Needed: 3,600 a year of the top plate of a tool pocket. It stops a stored tool holder from rising or tilting, adds some spring force to the latch plate below it, and carries the pocket's number.

Datum: the holder's axis, x outward from the wheel's centre (x = -315), z down toward the flange.

- The flange, 63.55 mm across, lies directly below. The holder's taper, 44.45 mm at its largest, stands up through this part and enters from +x.
- It lies on a 2 mm latch plate with a 63.8 mm ring and is clamped with it by two M6 screws at x = -56, y = ±23.
- The latch plate lifts it by up to 2.6 mm at x = 17 on each change, one million times. It should add no more than 20 N per mm there.
- An arriving flange may be 0.8 mm high and must not catch.
- The flange's orientation notch, at x = -22.5, y = -22.5, must be visible from above.
- Upright label space, 45 x 14 mm, at the inner end.
- Neighbours at 15° on both sides. Coolant mist, oil film.

Lifted 2.6 mm a million times, this must be a thin spring. I use 1.2 mm spring steel strip, bought hardened and tempered, so nothing distorts in a later heat treatment. As a strip averaging 58 mm wide, bent from the screw heads, it gives roughly 17 N/mm; at 2 mm thick, over four times that.

The outline is laser cut and the bends share one 5 mm radius, which hard strip takes without cracking. Blackening and the oil film protect it.

The seat is 46 mm across. It clears the taper by about 0.8 mm and still covers the flange's face. On one side the seat opens into a 6 mm wide window over the orientation notch, with a round end so that no sharp corner starts a crack.

Both prongs end in ears bent 25° up, so an arriving flange slides under them. A 0.6° set, the same as the latch plate's, keeps the two together. The root turns up into a tab 52 mm wide and 21 mm high, with 16 mm of it flat for the label.

The model, in build123d:

```python
"""Spring fork."""

from collections import namedtuple
from math import radians, sqrt, tan
from build123d import *

POCKETS = 24
PITCH = 360 / POCKETS
POCKET_R = 315  # to the holder's axis
GAUGE_D = 44.45
ROOT = -65
SLIT = 1  # between neighbours
SCREW_X, SCREW_Y, SCREW_HOLE = -56, 23, 6.2
CORNER = 1.5
SET_X, SET_ANGLE = -39, 0.6
FORK_T, FORK_BEND_R = 1.2, 5  # one radius for all its bends
SEAT_R = (GAUGE_D + 1.55) / 2
TAB_W, TAB_H = 52, 21
LONG_EAR = ((13.5, 25), (21.5, 33))  # ends of the crease
SHORT_EAR = ((17, -34), (9.5, -26.5))
LONG_BULGE, SHORT_BULGE = (12, 39), (9.5, -39.5)  # on the prongs' curved backs
EAR_ANGLE, EAR_LEG = 25, 4
WINDOW_X, WINDOW_Y, WINDOW_R = -23.5, -22, 3  # centre of its round end; it shows the holder's orientation notch
SCREW_SPOTS = [(SCREW_X, -SCREW_Y), (SCREW_X, SCREW_Y)]


def side(x):
    """Half the width that a pocket has at x."""
    return (POCKET_R + x) * tan(radians(PITCH / 2)) - SLIT / 2


Lip = namedtuple("Lip", "start end angle radius leg taper corner")
FORK_LIPS = [
    Lip(*LONG_EAR, -EAR_ANGLE, FORK_BEND_R, EAR_LEG, EAR_LEG, CORNER),
    Lip(*SHORT_EAR, -EAR_ANGLE, FORK_BEND_R, EAR_LEG, EAR_LEG, CORNER),
    Lip((ROOT, TAB_W / 2), (ROOT, -TAB_W / 2), -90, FORK_BEND_R, TAB_H - FORK_BEND_R, 0, CORNER),  # number tab
]
Crease = namedtuple("Crease", "x angle radius")
FORK_SET = Crease(SET_X, SET_ANGLE, FORK_BEND_R)


def bend_axis(bend, thickness, x=0):
    up = bend.angle > 0
    return Axis((x, 0, thickness + bend.radius if up else -bend.radius), (0, -1 if up else 1, 0))


def creased(plate, crease, thickness):
    across, hinge = Plane.YZ.offset(crease.x), bend_axis(crease, thickness, crease.x)
    with BuildPart() as bent:
        split(plate, across, Keep.BOTTOM)
        revolve(bent.faces().group_by(Axis.X)[-1], hinge, abs(crease.angle))
        add(split(plate, across, Keep.TOP, Mode.PRIVATE).rotate(hinge, abs(crease.angle)))
    return bent.part


def lip_root(lip):
    """The plane at the middle of the lip's edge, with x pointing out of the plate, and the edge's length."""
    start, end = Vector(lip.start), Vector(lip.end)
    return Plane((start + end) / 2, x_dir=(end - start).cross(Vector(0, 0, 1)), z_dir=(0, 0, 1)), (end - start).length


def lip_leg(lip):
    """Outline of the straight part beyond the bend."""
    half = lip_root(lip)[1] / 2
    with BuildSketch() as leg:
        Polygon((0, -half), (lip.leg, lip.taper - half), (lip.leg, half - lip.taper), (0, half), align=None)
        fillet(leg.vertices().group_by(Axis.X)[-1], lip.corner)
    return leg.sketch


def bent_lip(lip, thickness):
    root, width = lip_root(lip)
    hinge = bend_axis(lip, thickness)
    with BuildPart() as bent:
        with BuildSketch(Plane.YZ):
            Rectangle(width, thickness, align=(Align.CENTER, Align.MIN))
        revolve(axis=hinge, revolution_arc=abs(lip.angle))
        add(Solid.extrude(lip_leg(lip).face(), (0, 0, thickness)).rotate(hinge, abs(lip.angle)))
    return root.location * bent.part


def fork_outline():
    """Its seat goes round the big end of the taper, and its prongs lie over the flange and on the latch plate's arms."""
    inner, outer = WINDOW_Y + WINDOW_R, WINDOW_Y - WINDOW_R
    seat_end = (-sqrt(SEAT_R**2 - inner**2), inner)
    with BuildSketch() as plate:
        with BuildLine():
            Polyline((0, side(0)), (ROOT, side(ROOT)), (ROOT, -side(ROOT)), (0, -side(0)))
            ThreePointArc((0, -side(0)), SHORT_BULGE, SHORT_EAR[0])
            Polyline(*SHORT_EAR, (WINDOW_X, outer))
            TangentArc((WINDOW_X, outer), (WINDOW_X, inner), tangent=(-1, 0))
            Line((WINDOW_X, inner), seat_end)
            ThreePointArc(seat_end, (-SEAT_R, 0), (0, SEAT_R))
            Polyline((0, SEAT_R), *LONG_EAR)
            ThreePointArc(LONG_EAR[1], LONG_BULGE, (0, side(0)))
        make_face()
        fillet(plate.vertices().group_by(Axis.X)[0] + [plate.vertices().sort_by_distance((*seat_end, 0))[0]], CORNER)
        with Locations(*SCREW_SPOTS):
            Circle(SCREW_HOLE / 2, mode=Mode.SUBTRACT)
    return plate.sketch


with BuildPart() as fork:
    extrude(fork_outline(), FORK_T, dir=(0, 0, 1))
    add([bent_lip(lip, FORK_T) for lip in FORK_LIPS])

result = creased(fork.part, FORK_SET, FORK_T)
```
